Customers bolt their machines to the top of a tracked chassis, and this rail is one of the places where they do it. It is welded between two 70 mm square cross members whose facing sides are 265 mm apart, with its top flush with theirs. Its middle lies 315 mm from the machine's centreline, in line with the rails ahead. The M12 bolts run 307 mm from that centreline and may fall anywhere along at least 200 mm of the rail; their nuts are fitted from below. A quarter of the payload, 6.1 kN, may press on the middle of the rail. Nothing may hang below the cross members. The site is muddy and hosed down, and 300 rails are needed a year.

An open channel with its back upward gives a flat seat for the customer's frame, and lets a spanner reach the nuts. Mud also falls out of it, which a closed tube would not allow.

I use S355 channel, 100 x 50 x 4, sawn to 265 mm. At mid-length the load gives 6.1 kN x 265 / 4 = 0.41 kN m. The slotted section has about 5 cm³ at the edges of its legs, so it sees 81 MPa.

One milled slot, 14 mm wide and 225 mm long, covers the range of bolt positions. It is 8 mm off the rail's middle to meet the bolt line. The 20 mm left at each end keeps the slot away from the welds.

The part in OpenSCAD (millimetres):

```openscad
// Rear rail, drawn upside down: its back lies on z = 0 and its legs point to +z.
//
// x runs along the rail from its mid-length, and +y points to the machine's centreline.

$fn = 96;

CROSS = 70;
CROSS_YS = [405, 985, 1435, 1770];
RAIL_W = 100;
RAIL_H = 50;
RAIL_WALL = 4;
RAIL_LENGTHS = [for (i = [0 : len(CROSS_YS) - 2]) CROSS_YS[i + 1] - CROSS_YS[i] - CROSS];
SLOT_W = 14;  // takes the payload's M12 bolts
SLOT_LAND = 20;
SLOT_OFF = 8;
length = RAIL_LENGTHS[2];
slotted = true;
eps = 0.01;

// Box centred in x and y, standing on z = 0
module low_box(x, y, z) {
    translate([-x / 2, -y / 2, 0])
        cube([x, y, z]);
}

module slot_overall(l, w) {
    hull()
        for (x = [-1, 1] * (l - w) / 2)
            translate([x, 0])
                circle(d = w);
}

module rail() {
    difference() {
        low_box(length, RAIL_W, RAIL_H);
        translate([0, 0, RAIL_WALL])
            low_box(length + 2 * eps, RAIL_W - 2 * RAIL_WALL, RAIL_H);
        if (slotted)
            translate([0, SLOT_OFF, -eps])
                linear_extrude(RAIL_WALL + 2 * eps)
                    slot_overall(length - 2 * SLOT_LAND, SLOT_W);
    }
}

rail();
```
